Please draw the band that covers a hip drive front and back, to keep fingers and clothing out. It carries no load but knocks. From the hip axis: u outward, y across the leg, z up.

The drive is 112 mm across and starts at u 19. Inboard of it, up to u 18, a 120 mm flange turns and must not rub. Below, a beam 64 mm wide hangs from the drive. The drive's lug has two M4 threads at y ±9, z −83, in a face at u 34. Four M8 cap heads, 13 mm across and 8 mm high, stand on that face at y ±21, z −70 and −96.

A side lid closes the outside. Its edge has a 60 mm radius round the axis and runs straight down from there, drawing in slightly. It meets the band at u 70 by the drive and at u 66 by z −85. Two M3 screws hold it at y ±51.6, z −70. Another cover begins at z −95.3. The band must go on from outside, with the leg assembled. Two a year, same piece left and right.

Two curved pieces a year would never pay for a mould, so the band is sintered in PA12 with 2 mm walls. Only the webs that slant inward under the drive, on each side of the beam, are thinner: 1.2 mm, which sintering still makes. Its outside follows the lid's 60 mm radius, which leaves 2 mm round the drive. It starts at u 20, 2 mm clear of the turning flange, and is open on the inner side, so it slides on over the drive from outside.

Below the drive the walls reach inward beside the beam, with a 65 mm opening that leaves 0.5 mm each side. A bar 10 × 3 mm ties front and back walls across the lug's face, 1.5 mm clear of the M8 heads above and below it, and takes the two M4 screws. That one bar both fixes and stiffens the band.

The lid's screws go into melted-in M3 inserts, in 13 mm bosses that merge with the walls. The band ends at z −94.7, 0.6 mm short of the next cover, so tolerances do not make the two covers fight. The top 60° is left open, and a fine sunk line follows the lid's edge.

The part in build123d (millimetres):

```python
"""Hip cover."""

import functools
import math
from build123d import *

CLEAR = {3: 3.4, 4: 4.5, 5: 5.5, 6: 6.6, 8: 9}  # ISO 273 medium
INSERT_L = {3: 6, 5: 8}
ROLLER_W = 8
ROLLER_U = 24
ROLLER_TOP = ROLLER_U + ROLLER_W
HOUSING_D = 112
LUG_W = 64
LUG_END = 105
LUG_R = 8
LUG_TOP = 34
LUG_ROOT_R = 30
LUG_COVER_X, LUG_COVER_Y = 83, 9
BEAM_HEAD_END = -106
THIGH_OUT = -20
THIGH_END = -354
RAIL_Y, THIGH_TABS = 28, (-232, -322)
COVER_R = 60
COVER_WALL = 2
COVER_U = 20
COVER_GAP = 0.5
SEAM = 0.3
COVER_OPENING, HIP_COVER_END, TAB_T, TAB_W = 60, -95, 3, 10
LID_SCREW_IN = 7.5
LID_BOSS_D = 13
LINE_W = 1
LINE_DEEP = 0.5
COVER_RIM = 4
THIGH_COVER = dict(flank=[(COVER_R, 0), (COVER_R, -60), (44, -240), (44, -330), (37, -346)],
                   inner=[(COVER_U, -52), (-25, -86), (-47, -300), (-47, -350)],
                   side=[(-346, 25, 31), (-325, 26, 38), (-275, 30, 39), (-195, 40, 57), (-145, 53, 79), (-85, 66, 97), (0, 70, 102), (COVER_R, 70, 102)],
                   screws=(-70, -170, -258), ribs=())
SHANK_COVER = dict(flank=[(COVER_R, 0), (35, -49), (35, -100), (42, -190), (42, -260), (39, -370)],
                   inner=[(COVER_U, -54), (0, -68), (-6, -235), (-10, -374)],
                   side=[(-370, 45, 51), (-240, 57, 73), (-125, 65, 90), (-60, 71, 98), (0, 72, 102), (COVER_R, 72, 102)],
                   screws=(-112, -225, -290), ribs=((46, -128), (44, -166)))
HANG = (Align.CENTER, Align.CENTER, Align.MAX)
X, Y, Z = Vector(1, 0, 0), Vector(0, 1, 0), Vector(0, 0, 1)


def at(point, z=Z, x=None):
    """A place whose z points the given way."""
    return Plane(point, x_dir=x, z_dir=z).location


def polar(radius, degrees):
    return radius * math.cos(math.radians(degrees)), radius * math.sin(math.radians(degrees))


def on_x(points, x, way=1):
    return [at((x, y, z), X * way, Y) for y, z in points]


def down_link(points, top=0):
    """A pattern of the joint module as (y, z) of a link."""
    return [(y, top - x) for x, y in points]


def drill(places, d, depth):
    with Locations(*places):
        Cylinder(d / 2, depth, align=HANG, mode=Mode.SUBTRACT)


def sector(inner, outer, start, end):
    with BuildSketch() as face:
        with BuildLine():
            CenterArc((0, 0), inner, start, end - start)
            CenterArc((0, 0), outer, start, end - start)
            for angle in (start, end):
                Line(polar(inner, angle), polar(outer, angle))
        make_face()
    return face.sketch


def eased(rows, x):
    """The row at x, on curves that pass through the given rows and never overshoot them."""
    rates = [[(v - u) / (b[0] - a[0]) for u, v in zip(a, b)] for a, b in zip(rows, rows[1:])]
    slopes = [rates[0], *([2 * p * q / (p + q) if p * q > 0 else 0 for p, q in zip(a, b)] for a, b in zip(rates, rates[1:])), rates[-1]]
    k = min(max(sum(r[0] <= x for r in rows) - 1, 0), len(rows) - 2)
    h = rows[k + 1][0] - rows[k][0]
    t = (x - rows[k][0]) / h
    return [(1 + 2 * t) * (1 - t) ** 2 * a + t * (1 - t) ** 2 * h * p + t * t * (3 - 2 * t) * b + t * t * (t - 1) * h * q
            for a, b, p, q in zip(rows[k], rows[k + 1], slopes[k], slopes[k + 1])]


def spread(first, last, count):
    return [first + (last - first) * k / (count - 1) for k in range(count)]


def housing_plan(grow=0):
    """The ring, and the lug that blends into it."""
    with BuildSketch() as plan:
        Circle(HOUSING_D / 2 + grow)
        Rectangle(LUG_END, LUG_W + 2 * grow, align=(Align.MIN, Align.CENTER))
        fillet(plan.vertices().filter_by(lambda v: 0 < v.X < HOUSING_D / 2), LUG_ROOT_R - grow)
        fillet(plan.vertices().group_by(Axis.X)[-1], LUG_R)
    return plan.sketch


THIGH_TAB_SCREWS = [(y, z) for y in (-RAIL_Y, RAIL_Y) for z in THIGH_TABS]


def flank(cover, inset=0):
    """Half a cover's side view as (y, z): over the drum, then down the leg."""
    radius = COVER_R - inset
    points = [(y - inset, z) for y, z in cover["flank"]]
    points[-1] = (points[-1][0], points[-1][1] + inset)
    if points[1][0] < radius:  # a neck under the drum
        points = [(points[1][0], -math.sqrt(radius ** 2 - points[1][0] ** 2)), *points[2:]]
    with BuildSketch() as side:
        with BuildLine():
            ThreePointArc((0, radius), polar(radius, 45), points[0])
            Polyline(*points, (0, points[-1][1]), (0, radius))
        make_face()
        for point in points[:-1]:
            if point[1] < 0:
                fillet(side.vertices().sort_by_distance((*point, 0))[0], 20 + inset if point in (points[0], points[-2]) else 200)
    return side.sketch


def flank_points(cover, inset, count):
    """Points at even steps down the flank."""
    edges = flank(cover, inset).edges().filter_by(lambda e: e.center().X > 0.1).sort_by(Axis.Y)[1:]
    wire = Wire(edges)
    ends = (0.015, 1) if (wire @ 0).Y > 0 else (0.985, 0)
    return [(p.X, p.Y) for p in wire.positions(spread(*ends, count))]


def half_depth(cover, z):
    return eased([(z, y) for y, z in flank_points(cover, 0, 60)[::-1]], z)[1]


def front_view(cover, inner, seam):
    """Between the inner edge and the seam, each moved outward by so much."""
    rows = cover["side"]
    top, bottom = COVER_R + 5, rows[0][0] - 4
    edge = [(eased(rows, z)[1] + seam, z) for z in spread(bottom, top, 16)]
    with BuildSketch(Plane.XZ) as front:
        with BuildLine():
            Spline(*edge)
            Polyline(edge[-1], (COVER_U + inner, top), *[(u + inner, z) for u, z in cover["inner"]], edge[0])
        make_face()
    return front.sketch


@functools.cache
def lid_screws(link):
    """Where the side lid bears on its cover."""
    cover = COVERS[link]
    return [at((eased(cover["side"], z)[1] - 1, way * (half_depth(cover, z) - LID_SCREW_IN), z), X, Y) for z in cover["screws"] for way in (-1, 1)]


COVERS = {"thigh": THIGH_COVER, "shank": SHANK_COVER}
BRIDGE_TAB_SCREWS = down_link([(LUG_COVER_X, y) for y in (-LUG_COVER_Y, LUG_COVER_Y)])


def cover_skin(cover, front, both=True):
    """What a sunk line or field takes off a cover: a sketch on the front view, carried onto the front wall or onto both."""
    with BuildPart() as skin:
        extrude(front, 2 * COVER_R, -Y, both=both)
        with BuildSketch(Plane.YZ):
            add(flank(cover, LINE_DEEP))
            mirror(about=Plane.YZ)
        extrude(amount=2 * COVER_R, both=True, mode=Mode.SUBTRACT)
    return skin.part


def cover_band(link, beam, tab_u, tab_screws):
    """Front and back walls round drive and beam, open to the lid; beam is the opening that the beam fills."""
    cover = COVERS[link]

    def body(inset, inner, seam):
        with BuildPart() as solid:
            with BuildSketch(Plane.YZ):
                add(flank(cover, inset))
                mirror(about=Plane.YZ)
            extrude(amount=2 * COVER_R, both=True)
            extrude(front_view(cover, inner, seam), 2 * COVER_R, both=True, mode=Mode.INTERSECT)
        return solid.part

    with BuildPart() as room:
        add(body(COVER_WALL, COVER_WALL, 5))
        with Locations((LUG_TOP, 0, -LUG_COVER_X)):
            Box(TAB_T, 2 * COVER_R, TAB_W, align=(Align.MIN, Align.CENTER, Align.CENTER), mode=Mode.SUBTRACT)
        for y, z in tab_screws:
            with Locations((tab_u, y + math.copysign(COVER_R / 2 - 4, y), z)):
                Box(TAB_T, COVER_R, TAB_W, align=(Align.MIN, Align.CENTER, Align.CENTER), mode=Mode.SUBTRACT)
        for u, z in cover["ribs"]:
            with Locations((u, 0, z)):
                Box(COVER_R, 2 * COVER_R, TAB_T, align=(Align.MIN, Align.CENTER, Align.CENTER), mode=Mode.SUBTRACT)
    with BuildPart() as band:
        add(body(0, 0, 0))
        add(room.part, mode=Mode.SUBTRACT)
        add(beam, mode=Mode.SUBTRACT)
        extrude(Plane.YZ * Rot(0, 0, -90) * housing_plan(COVER_GAP - 0.1), ROLLER_TOP, X, mode=Mode.SUBTRACT)
        add(cover_skin(cover, front_view(cover, 0, -COVER_RIM) - front_view(cover, -COVER_RIM, -COVER_RIM - LINE_W)), mode=Mode.SUBTRACT)
        drill(on_x([(0, 0)], COVER_U + COVER_WALL + 1), 2 * (COVER_R - COVER_WALL) - 0.2, 2 * COVER_WALL)
        extrude(Plane.YZ * sector(1, 2 * COVER_R, 90 - COVER_OPENING / 2, 90 + COVER_OPENING / 2), 2 * COVER_R, X, mode=Mode.SUBTRACT)
        with Locations(*lid_screws(link)):
            Cylinder(LID_BOSS_D / 2, 11, align=HANG)
        drill(lid_screws(link), 4, INSERT_L[3] + 1.5)
        drill(on_x(BRIDGE_TAB_SCREWS, LUG_TOP + TAB_T) + on_x(tab_screws, tab_u + TAB_T), CLEAR[4], TAB_T)
    return band.part


@functools.cache
def thigh_band():
    with BuildPart() as beam:
        for u, bottom in ((THIGH_OUT, THIGH_END), (LUG_TOP, BEAM_HEAD_END - 30)):
            with Locations((u, 0, 0)):
                Box(2 * COVER_R, LUG_W + 2 * COVER_GAP, -bottom, align=(Align.MAX, Align.CENTER, Align.MAX))
    return cover_band("thigh", beam.part, THIGH_OUT, THIGH_TAB_SCREWS)


with BuildPart() as cover:
    add(thigh_band())
    split(bisect_by=Plane.XY.offset(HIP_COVER_END + SEAM))

result = cover.part
```
